- Holds a small solar panel on top of a toy's aiming joint and protects its edges and back.
- Datum: the joint's centre. The panel is 70 × 55 × 2.5 mm, with its back at 20.5 mm and its face at 23 mm. It is fibreglass and epoxy and must be free to expand, up to 60 °C.
- Two solder pads are on its back, 25 mm to either side of the middle.
- Two leads, each 1.1 mm thick, leave downward and hang loose. Children will pull them; the solder must not feel it.
- Joint: an ABS neck 8 mm wide up to 14.5 mm, then a 6 mm spigot up to 19 mm with a weld ridge on its end.
- 30,000 cases a year.

The spigot is ABS with a weld ridge, so the case is ABS as well. It is a moulded tray, 74 × 59 × 7 mm with 1.5 mm walls, and its rim is flush with the panel's face.

The pocket leaves 0.5 mm round the panel. Over 40 K the ABS grows by about 0.2 mm more than the panel's 70 mm, so nothing binds. The floor lies 3 mm under the panel, which is room for pads of foam tape that give a little. Ribs end 0.2 mm short of the panel and back it when it is pressed.

In the middle a boss forms the spigot's socket, 6.1 mm wide and 4.5 mm deep, with a closed end to weld to. Outside, it flares from 8 to 9.6 mm into the floor, which spreads the bending.

The leads leave through a 7 × 4 mm slot. Before it, three ribs have a 0.8 mm slot for each lead. They pinch it, and a pull ends there.

The model, in CadQuery:

```python
"""Solar case."""

import cadquery as cq

DRAFT = 1
LEAD_IN = 0.4
PLAY = 0.2  # between mouldings that locate each other
RIB_T = 1.2
KNUCKLE_NECK_D, NECK_FLARE_D, NECK_FLARE_H = 8, 9.6, 1.5
KNUCKLE_SPIGOT_D = 6
KNUCKLE_SPIGOT_L = 3
CASE_L, CASE_W, CASE_H, CASE_AT, CASE_WALL, CASE_R = 74, 59, 7, 16, 1.5, 2
CASE_NICK_L, CASE_NICK_W, CASE_NICK_DEPTH = 9, 0.7, 0.6  # in the rim, at the middle of each short side
CASE_RIB_X, CASE_RIB_Y, CASE_RIB_L = 22, 14, 5
CASE_SLOT_L, CASE_SLOT_W, CASE_SLOT_X, CASE_SLOT_Y = 7, 4, -11, -6.5  # the leads' way out
SOLAR_T = 2.5
CASE_FLOOR = CASE_AT + CASE_WALL
SOLAR_AT = CASE_AT + CASE_H - SOLAR_T
CLAMP_SLOT = 0.8
CLAMP_DEPTH = 2
CASE_CLAMP_Y, CASE_CLAMP_W, CASE_CLAMP_PITCH = (-1, 2, 5), 7, 2.6


def turned(points):
    """A round feature, from the (radius, height) corners of its half section."""
    return cq.Workplane("XZ").polyline(points).close().revolve(360, (0, 0), (0, 1))


def drafted(length, width, radius, height):
    """A rounded block that hangs from the rim and narrows downward."""
    outline = cq.Sketch().rect(length, width).vertices().fillet(radius)
    return cq.Workplane("XY", origin=(0, 0, top)).placeSketch(outline).extrude(-height, taper=DRAFT)


def clamp_slot():
    """A slot that pinches one lead: its flared mouth lies on the XY plane, and it runs downward."""
    half = CLAMP_SLOT / 2
    return (
        cq.Workplane("XZ")
        .polyline([(-half - PLAY, 0), (half + PLAY, 0), (half, -LEAD_IN), (half, -CLAMP_DEPTH), (-half, -CLAMP_DEPTH), (-half, -LEAD_IN)])
        .close()
        .extrude(CASE_RIB_Y / 2, both=True)
    )


floor, top, ribs = CASE_FLOOR, CASE_AT + CASE_H, SOLAR_AT - CASE_FLOOR - PLAY
under, socket_end, pilot, slot = CASE_AT - NECK_FLARE_H, CASE_AT + KNUCKLE_SPIGOT_L, (KNUCKLE_SPIGOT_D + PLAY / 2) / 2, clamp_slot()

case = drafted(CASE_L, CASE_W, CASE_R, CASE_H)
case = case.cut(drafted(CASE_L - 2 * CASE_WALL, CASE_W - 2 * CASE_WALL, CASE_R - 1, CASE_H - CASE_WALL))
case = case.cut(
    cq.Workplane("XY", origin=(0, 0, top)).box(CASE_L - 2 * (CASE_WALL - CASE_NICK_W), CASE_NICK_L, 2 * CASE_NICK_DEPTH)
)

# ribs under the laminate
case = case.union(
    cq.Workplane("XY", origin=(0, 0, floor))
    .pushPoints([(0, -CASE_RIB_Y), (0, CASE_RIB_Y)])
    .rect(CASE_L - CASE_WALL, RIB_T)
    .rarray(2 * CASE_RIB_X, CASE_W - CASE_WALL - CASE_RIB_L, 2, 2)
    .rect(RIB_T, CASE_RIB_L)
    .pushPoints([(CASE_SLOT_X, y) for y in CASE_CLAMP_Y])
    .rect(CASE_CLAMP_W, RIB_T)
    .pushPoints([(0, 0)])
    .circle(KNUCKLE_SPIGOT_D / 2 + CASE_WALL)
    .extrude(ribs)
)
for side in (1, -1):
    case = case.cut(slot.translate((CASE_SLOT_X + side * CASE_CLAMP_PITCH / 2, 0, floor + ribs)))

case = case.union(turned([(0, under), (KNUCKLE_NECK_D / 2, under), (NECK_FLARE_D / 2, CASE_AT), (0, CASE_AT)]))
case = case.cut(turned([(0, under), (pilot + PLAY, under), (pilot, under + LEAD_IN), (pilot, socket_end), (0, socket_end)]))
case = case.cut(
    cq.Workplane("XY", origin=(CASE_SLOT_X, CASE_SLOT_Y, CASE_AT)).slot2D(CASE_SLOT_L, CASE_SLOT_W, 90).extrude(CASE_WALL)
)

result = case
```
